Each of a router's three ball screws is held axially at its motor end. The free end needs a support that keeps it on line but lets it grow.

1. Datum: the screw's axis, 30 mm from a flat mounting wall parallel to it.
2. Bearing: a bought 6000, 10 x 26 x 8 mm, kept on the screw by a clip 16 mm across. It goes in from the nut's side.
3. The longest screw is 1.3 m and may warm by 30 K.
4. Load: the screw's own weight and some whirl, under 50 N across the axis. No thrust.
5. The wall has holes for two M5 screws, 43 mm apart across the axis.
6. Room: 60 mm across, and 30 mm from the axis on the side away from the wall.
7. Quantity: 900 a year, the same piece on all three axes.

A 1.3 m steel screw that warms by 30 K grows about 1300 x 11.5e-6 x 30 = 0.45 mm. The bearing is therefore fixed on the screw and free in the block: its seat is 10 mm deep for an 8 mm bearing, which leaves 2 mm to slide. Behind it a 4 mm lip with a 22 mm hole closes the seat and lets the clip turn freely.

With under 50 N to carry, the block is sized by its holes. It is 14 mm thick, so an M5 thread in the middle keeps 4.5 mm of metal on each side. A width of 57 mm places the two screws well outside the bearing seat and fits the 60 mm space. On the far side it ends 20 mm from the axis, with 10 mm chamfers on the corners.

It is milled from 6061, because the bearing seat has to lie true to the mounting face.

The part in build123d (millimetres):

```python
"""Tail block. The tail bearing has 2 mm to float as the screw warms."""

import math
from collections import namedtuple
from build123d import *

AXIS_H = 30
NEMA = 57
TAIL_BEARING = (10, 26, 8, 15.1)
TAIL_T = 14
TAIL_TOP = 20
TAIL_SEAT = 10
PITCH = {3: 0.5, 4: 0.7, 5: 0.8, 6: 1, 8: 1.25, 12: 1.75, 16: 1.5}
LEAD_IN = 0.5
FRONT = (0, -1, 0)


def spaced(count, pitch):
    return [(k - (count - 1) / 2) * pitch for k in range(count)]


Holes = namedtuple("Holes", "at way d depth kind blind recess cone fine", defaults=("plain", False, None, 0, 0))


def tapped(m, depth, at, way, blind=True, fine=0):
    return Holes(at, way, m, depth, "tapped", blind, fine=fine)


def thread_pitch(holes):
    return holes.fine or PITCH[holes.d]


def seats(holes, places=(Location(),), raised=0):
    """The place of the screw in each hole."""
    sunk = (holes.recess[1] if holes.recess else 0) - raised
    return [p * Plane(Vector(at) + Vector(holes.way) * sunk, z_dir=-Vector(holes.way)).location for p in places for at in holes.at]


def pilot(holes):
    """Diameter and full depth of the drill."""
    if holes.kind == "tapped":
        return round(holes.d - thread_pitch(holes) + 0.01, 1), holes.depth + 3 * thread_pitch(holes) * holes.blind
    if holes.kind == "reamed":
        return round(holes.d - 0.2, 1), holes.depth + 0.55 * holes.blind
    return holes.d, holes.depth


TAIL_TAPS = tapped(5, 14, [(x, AXIS_H, -TAIL_T / 2) for x in spaced(2, 43)], FRONT)


def slab(x0, x1, y0, y1, z0, z1, mode=Mode.ADD):
    with Locations(((x0 + x1) / 2, (y0 + y1) / 2, (z0 + z1) / 2)):
        Box(abs(x1 - x0), abs(y1 - y0), abs(z1 - z0), mode=mode)


def disc(d, z0, z1, at=(0, 0), mode=Mode.ADD):
    with Locations((*at, (z0 + z1) / 2)):
        Cylinder(d / 2, abs(z1 - z0), mode=mode)


def turned(*points, mode=Mode.ADD):
    """A revolve about z through (diameter, z) points."""
    with BuildSketch(Plane.XZ) as half:
        Polygon(*[(d / 2, z) for d, z in points], align=None)
    revolve(half.sketch, Axis.Z, mode=mode)


def seat(d, mouth, floor):
    """A bore along z with a lead-in at its mouth."""
    lead = math.copysign(LEAD_IN, floor - mouth)
    turned((0, mouth), (d + 2 * LEAD_IN, mouth), (d, mouth + lead), (d, floor), (0, floor), mode=Mode.SUBTRACT)


def drill(*patterns):
    for holes in patterns:
        d, depth = pilot(holes)
        with BuildPart() as tool:
            if holes.d:
                disc(holes.d, -holes.depth, 0)
            if holes.blind:
                turned((0, 0), (d, 0), (d, -depth), (0, -depth - 0.3 * d))
            if holes.recess:
                disc(holes.recess[0], -holes.recess[1], 0)
            if holes.cone:
                turned((0, 0), (holes.cone, 0), (holes.d, (holes.d - holes.cone) / 2), (0, (holes.d - holes.cone) / 2))
        with Locations(*seats(holes._replace(recess=None))):
            add(tool.part, mode=Mode.SUBTRACT)


with BuildPart() as block:
    slab(-NEMA / 2, NEMA / 2, -TAIL_TOP, AXIS_H, -TAIL_T, 0)
    chamfer(block.edges().filter_by(Axis.Z).group_by(Axis.Y)[0], 10)
    disc(TAIL_BEARING[1] - 4, -TAIL_T, 0, mode=Mode.SUBTRACT)
    seat(TAIL_BEARING[1], 0, -TAIL_SEAT)
    drill(TAIL_TAPS)

result = block.part
```
